Where a robot's forearm tube meets its first wrist housing, this part connects the two. The housing's socket face is the datum. Its socket is 88 mm across and 15 mm deep, with eight countersunk holes for M4 screws through its wall, 7 mm in, from 11.25° and every 45°. A hole for a 2.5 mm pin lies at 0°, 46.75 mm from the axis. On the other side the tube starts 12 mm from the datum. It is 100 mm outside and bored to 96 mm for 41 mm, with four 5.5 mm holes 10 mm from its end, from 45° and every 90°. Bending reaches 250 N m in a hard stop. Three wires, about 8 mm as a bundle, run through. The yearly quantity is 300.

One spigot fits a socket and the other fits a tube, on a common axis. The part is turned in one piece from 6061-T6 thick tube.

The socket spigot is 87.95 mm across and 14 mm long, 1 mm short of the bottom, so the part seats on its flange. Its bore is only 63 mm, because the eight M4 threads enter from the side. They and their tap drill go 9.9 mm deep and leave 2.6 mm of wall. In bending each screw carries at most 4 × 250 / (8 × 0.088) = 1.4 kN across its shank.

The flange between is 12 mm thick and 110 mm across. Beyond it a 95.8 mm spigot, 40 mm long, is bonded into the tube and held by four M5 screws. There the bore opens to 83 mm through a cone, which takes out metal that carries little. A 2.5 mm pin sets the angle.

The model, in build123d:

```python
"""Wrist collar."""

import math
from dataclasses import dataclass, replace
from functools import cache
from build123d import *

GEAR_EFFICIENCY = 0.7
PILOT_PLAY = 0.05  # off the diameter of a locating spigot
GLUE_GAP = 0.2  # off the diameter of a spigot that is bonded in a tube
TRACK_STEP = 0.1  # off the diameter of a seal's track, so that the bearing passes over it
LEAD_IN = 0.5
PITCH = {3: 0.5, 4: 0.7, 5: 0.8, 6: 1, 8: 1.25, 10: 1.5, 12: 1.75, 16: 2, 20: 2.5}
COUNTERBORE = {3: 6.5, 4: 7.8, 5: 9.5, 6: 11, 8: 14, 10: 18}
SUNK_BELOW = 0.5  # a countersunk head lies this far under a round face


@dataclass(frozen=True)
class Screws:
    """A ring of screws: thread, length, how many, on which circle, from which angle."""

    size: int
    length: int
    count: int
    circle: float = 0
    start: float = 0


@dataclass(frozen=True)
class Bearing:
    """A sealed deep groove ball bearing."""

    name: str
    bore: float
    outside: float
    width: float
    suffix: str = "2RS"  # with C3 clearance where both rings sit tight

    inner_race = property(lambda b: b.bore + (b.outside - b.bore) / 3)
    outer_race = property(lambda b: b.outside - (b.outside - b.bore) / 3)


@dataclass(frozen=True)
class Connector:
    """A keyed, latched socket on a drive board, and its plug. mated: the height of the two together; pegs: the distance between its locating pegs."""

    name: str
    series: str
    along: int
    rows: int
    pitch: float
    length: float
    width: float
    height: float
    mated: float
    pegs: float = 0


POWER_PLUG = Connector("Harness", "Mega-Fit 23 A", 4, 2, 5.7, 24.5, 12.5, 15, 23.5, pegs=27.4)
WRIST_PLUG = replace(POWER_PLUG, name="Wrist harness", along=1, length=8.5, pegs=12.3)
WRIST_MOTOR_PLUG = Connector("Wrist phase", "Micro-Fit 8.5 A", 3, 2, 3, 10, 7.5, 10, 17.5)
SIGNAL_PLUG = Connector("Signal", "JST PHD 3 A", 4, 2, 2, 10, 5, 6.5, 9)
BRAKE_PLUG = Connector("Coil", "JST PH 2 A", 2, 1, 2, 6, 4.5, 6, 8)
SENSOR_PLUG = replace(BRAKE_PLUG, name="Feedback", along=6, length=14)


@dataclass(frozen=True)
class Board:
    """A drive board. Its bridge faces the motor; its sockets, (use, connector, x, y, angle) in the joint's frame, all face the cap."""

    name: str
    diameter: float
    bore: float
    sockets: tuple
    bridge_at: float  # the transistors' distance from the middle
    cooled: bool  # by a block between the bridge and the cap


SMALL_BOARD = Board("Small drive board", 90, 13, bridge_at=18.5, cooled=False, sockets=(
    ("tube power", WRIST_PLUG, -24, -2, 0), ("branch power", WRIST_PLUG, 18, -2, 0), ("tube signal", SIGNAL_PLUG, -31, -16, 0), ("branch signal", SIGNAL_PLUG, 17, -26, 0),
    ("motor", WRIST_MOTOR_PLUG, 0, 36.5, 180), ("brake", BRAKE_PLUG, -18, -26, 0), ("encoders", SENSOR_PLUG, -2, -32, 0)))


@dataclass(frozen=True)
class Module:
    """One size of joint. Its z runs from the drum's output face to the cap, its x toward the side branch.
    Plain sizes across are diameters."""

    name: str
    # drum and cap
    drum: float
    length: float
    wall: float
    branch_at: float
    cap_height: float
    cap_edge: float
    rim_bore: float
    cap_screws: Screws
    cord: float  # of the cap's O-ring
    # hat-type strain wave gear with its crossed roller bearing
    gear_size: int
    ratio: int
    gear: float
    race: float
    teeth: float
    spline_face: float
    gear_face: float
    ring_width: float
    flex_flange: float
    casing_flange: float
    seat_bore: float
    seat_ring: float  # length of the ring that the gear is screwed to
    gear_screws: Screws
    output_screws: Screws
    # coupling of the output to the next link
    neck: float
    band: float
    spigot: float
    spigot_length: float
    coupling_screws: Screws
    dowel: float
    # hollow shaft, its bearings and the wire tube
    shaft_bore: float
    rotor_seat: float
    bearing: Bearing
    lip_seal: float
    lip_seal_width: float
    clip: float  # thickness of the DIN 471 circlip in front of the wave generator
    clip_groove: float
    clip_land: float
    tube_bearing: Bearing
    tube_bore: float
    # frameless motor, brake and electronics
    stator: float
    rotor: float
    stack: float
    winding: float
    casing: float
    rear_flange: float
    rear_screws: Screws
    brake: float
    brake_height: float
    brake_screws: Screws
    encoder: float
    posts: Screws
    board: Board
    phase_wire: float  # two to a phase
    # ratings, and catalogue masses in grams
    watts: int
    motor_torque: float  # lasting, at low speed
    gear_mean: int  # the gear's limits for mean and for repeated peak torque
    gear_peak: int
    brake_torque: float
    gear_grams: int
    motor_grams: int
    brake_grams: int

    journal = property(lambda m: m.bearing.bore)
    tube = property(lambda m: m.tube_bearing.bore)
    rim = property(lambda m: m.length - m.cap_height)
    flex_face = property(lambda m: m.gear_face + m.ring_width)
    casing_face = property(lambda m: m.flex_face + m.flex_flange)
    seat = property(lambda m: m.casing_face + m.casing_flange)
    floor = property(lambda m: m.seat + 3)
    front_bearing = property(lambda m: m.floor - m.bearing.width)
    nose = property(lambda m: m.front_bearing - 3 - m.lip_seal_width)
    cam_from = property(lambda m: m.spline_face + 3)
    cam_face = property(lambda m: m.cam_from + m.clip_land + m.clip)
    cam_to = property(lambda m: m.nose - 3)
    core_from = property(lambda m: m.floor + 3 + m.winding)
    core_to = property(lambda m: m.core_from + m.stack)
    casing_end = property(lambda m: m.core_to + m.winding + 7)
    brake_face = property(lambda m: m.casing_end + m.rear_flange)
    rear_bearing = property(lambda m: m.brake_face - 2 - SHIM - m.bearing.width)
    brake_top = property(lambda m: m.brake_face + m.brake_height)
    shaft_end = property(lambda m: m.brake_top + 7)
    tube_end = property(lambda m: m.shaft_end + 9)
    board_at = property(lambda m: m.brake_face + m.posts.length)
    board_top = property(lambda m: m.board_at + BOARD_THICKNESS)
    hub_seat = property(lambda m: m.journal - 3)  # under the wave generator and the brake's hub
    ring_seat = property(lambda m: m.journal - 5)  # under the motor's encoder ring
    track = property(lambda m: m.journal - TRACK_STEP)  # under the shaft's lip seal
    output_track = property(lambda m: m.gear - 2 * OUTPUT_SEAL)
    rated = property(lambda m: min(m.gear_mean, math.floor(GEAR_EFFICIENCY * m.motor_torque * (m.ratio + 1))))
    lead_hole = property(lambda m: round(2.3 * m.phase_wire, 1))
    lead_radius = property(lambda m: (m.brake + m.stator) / 4 - 0.5)


SMALL = Module(
    "Small", drum=122, length=178, wall=4, branch_at=58, cap_height=9, cap_edge=4, rim_bore=98, cap_screws=Screws(3, 10, 4, 107, 45), cord=1.5,
    gear_size=25, ratio=100, gear=110, race=90, teeth=64, spline_face=5, gear_face=10, ring_width=16, flex_flange=4, casing_flange=4, seat_bore=92, seat_ring=15,
    gear_screws=Screws(4, 30, 12, 102, 15), output_screws=Screws(4, 25, 16, 77),
    neck=104, band=99, spigot=88, spigot_length=14, coupling_screws=Screws(4, 12, 8, start=11.25), dowel=2.5,
    shaft_bore=19, rotor_seat=33, bearing=Bearing("6806", 30, 42, 7, "2RS C3"), lip_seal=40, lip_seal_width=7, clip=1.2, clip_groove=25.6, clip_land=2.1, tube_bearing=Bearing("6702", 15, 21, 4), tube_bore=12,
    stator=76, rotor=46, stack=26, winding=6, casing=88, rear_flange=7, rear_screws=Screws(3, 12, 4, 82, 20),
    brake=64, brake_height=20, brake_screws=Screws(3, 25, 3, 56, 30), encoder=40, posts=Screws(3, 40, 4, 80, 45), board=SMALL_BOARD, phase_wire=1.8,
    watts=400, motor_torque=2, gear_mean=140, gear_peak=204, brake_torque=2, gear_grams=1310, motor_grams=700, brake_grams=340)
GAP = 2  # between a drum's output face and the next link
SHIM = 1  # room behind the rear bearing
OUTPUT_SEAL = 5
BOARD_THICKNESS = 1.6


@dataclass(frozen=True)
class Link:
    """A link tube, and the collar that is bonded in it and screwed to a housing."""

    tube: float
    wall: float
    collar: float
    thickness: float
    pilot: float
    insert: float
    screws: Screws

    seat = property(lambda link: link.tube - 2 * link.wall + TUBE_STOCK)


TUBE_STOCK = 1  # bored from the diameter at both ends of a drawn tube
FORE = Link(tube=100, wall=2.5, collar=140, thickness=18, pilot=104, insert=40, screws=Screws(5, 20, 12, 122, 15))
TUBE_SCREWS, TUBE_SCREW_AT = Screws(5, 10, 4, start=45), 10  # through the tube into the collar
WRIST_COLLAR = 12
DOWN = Align.CENTER, Align.CENTER, Align.MAX
FLIP = Rot(X=180)


def outline(corners, plane=Plane.XY):
    """A sketch through (x, y) corners; a third number is a chamfer there, or a radius if it is negative."""
    with BuildSketch(plane) as sketch:
        Polygon(*[corner[:2] for corner in corners], align=None)
        for x, y, size in (corner for corner in corners if len(corner) > 2):
            vertex = sketch.vertices().sort_by_distance((x, y, 0))[0]
            chamfer(vertex, size) if size > 0 else fillet(vertex, -size)
    return sketch.sketch


def turn(*corners, mode=Mode.ADD, at=Location()):
    """Revolves a section of (diameter, z) corners about z."""
    section = outline([(d / 2, *rest) for d, *rest in corners], Plane.XZ)
    revolve(at * section, Axis.Z.located(at), mode=mode)


def circle_of(screws, z, down=False):
    """Places on a bolt circle, with their z out of the face: up, or down."""
    return [Pos(Z=z) * place * (FLIP if down else Rot()) for place in PolarLocations(screws.circle / 2, screws.count, screws.start).local_locations]


def radial(screws, diameter, z):
    """Places round a cylinder, with their z outward."""
    return [place * Rot(Y=90) for place in circle_of(replace(screws, circle=diameter), z)]


def drill(places, diameter, depth):
    with Locations(*places):
        Cylinder(diameter / 2, depth, align=DOWN, mode=Mode.SUBTRACT)


def tap(places, size, depth):
    """A blind thread, and the tap drill's hole beyond it."""
    drill(places, size, depth)
    drill(places, size - PITCH[size], depth + 2 * PITCH[size])


def ream(places, diameter, depth):
    """A blind dowel hole, and the drill's hole beyond it."""
    drill(places, diameter, depth)
    drill(places, diameter - 0.2, depth + 0.8)


def coupling_dowel(m):
    return Pos((m.spigot + m.band) / 4, 0, -GAP)


def coupling_screw_places(m, diameter):
    return radial(m.coupling_screws, diameter, -GAP - m.spigot_length / 2)


def spigot_holes(m):
    """Threads and dowel hole of a spigot that goes into a housing's socket."""
    screws = m.coupling_screws
    tap(coupling_screw_places(m, m.spigot), screws.size, screws.length + SUNK_BELOW - (m.band - m.spigot) / 2 + 1.5)
    ream([coupling_dowel(m) * FLIP], m.dowel, m.dowel)


def output_recess(m):
    return math.floor(m.output_screws.circle - COUNTERBORE[m.output_screws.size] - 6)


def tube_screw_places(diameter, z):
    return radial(TUBE_SCREWS, diameter, z + TUBE_SCREW_AT)


def tube_insert(link, z):
    """Corners of a collar's spigot in its tube, which starts at z."""
    spigot = link.seat - GLUE_GAP
    return (spigot, z), (spigot, z + link.insert, 1), (insert_bore(link), z + link.insert, 1)


def insert_bore(link):
    return link.tube - 2 * link.wall - 12


@cache
def make_wrist_collar():
    """z runs toward the tube; the housing's socket face, the datum, lies at z = -GAP, which is -2."""
    m, top = SMALL, WRIST_COLLAR - GAP
    end, bore = -GAP - m.spigot_length, output_recess(m)
    with BuildPart() as collar:
        turn((bore, end, 1), (m.spigot - PILOT_PLAY, end, 1), (m.spigot - PILOT_PLAY, -GAP), (m.neck + 6, -GAP, LEAD_IN), (m.neck + 6, top, -3), *tube_insert(FORE, top),
             (insert_bore(FORE), top - 4, -2), (bore, top - 8))
        spigot_holes(m)
        drill(tube_screw_places(FORE.seat, top), TUBE_SCREWS.size, 9)
    return collar.part


result = make_wrist_collar()
```
